During first flights a multicopter hangs on a safety tether from a crane. This upright carries the tether's eye above the cabin. Heights are from the floor of its socket, which has a 25.2 mm bore about 49 mm deep and a cross bolt, M6, at 20 mm. Blade tips beside it can rise to 1,155 mm, and the tether must start above them. An end cap with a 25.2 mm bore, 60 mm deep, goes over the top and brings the eye. Two clamps for wire stays grip a 25 mm round, between 150 and 210 mm. The pull is 3 kN straight up; the crew keeps side pull at the eye below 0.1 kN. It stays outdoors all year. Three a year.

Socket, cap and clamps all want a 25 mm round, so this is a length of tube. The upward pull is easy: at the bolt holes 168 mm² remain, and 3 kN gives 18 MPa. Side pull decides the wall. At about 1.29 m above the socket's mouth, 0.1 kN gives 129 N m. With a 3 mm wall the modulus is 1,022 mm³ and the stress 126 MPa, under half of the yield of 6061-T6.

The length is 1,275 mm, so the tube's end already stands 120 mm above the highest blade tip, and the eye higher still.

A 6.6 mm cross hole at 20 mm takes the M6 bolt. A 6 mm hole, 30 mm below the top, takes a spring pin through the cap at half its depth. The pin carries the pull, so no thread has to be cut in the thin wall. The tube is sawn, drilled and painted. Its lowest 49 mm and its top 60 mm are masked first, as socket and cap leave only 0.1 mm a side, which primer and topcoat can fill.

The model, in build123d:

```python
"""Mast."""

from build123d import *

MAST_D = 25
MAST_WALL = 3
MAST_L = 1275
MAST_BOLT_AT = 20
CAP_PIN_AT = 30
CAP_PIN_HOLE = 6
CLEAR = {3: 3.4, 4: 4.5, 5: 5.5, 6: 6.6, 8: 9, 10: 11}


def through(d, length, rotation=(0, 0, 0)):
    Cylinder(d / 2, length, rotation=rotation, mode=Mode.SUBTRACT)


ALONG_X = (0, 90, 0)


def round_tube(d, wall, length):
    with BuildPart() as tube:
        with BuildSketch():
            Circle(d / 2)
            Circle(d / 2 - wall, mode=Mode.SUBTRACT)
        extrude(amount=length)
    return tube.part


with BuildPart() as mast:
    add(round_tube(MAST_D, MAST_WALL, MAST_L))
    for z, d in ((MAST_BOLT_AT, CLEAR[6]), (MAST_L - CAP_PIN_AT, CAP_PIN_HOLE)):
        with Locations((0, 0, z)):
            through(d, 2 * MAST_D, ALONG_X)

result = mast.part
```
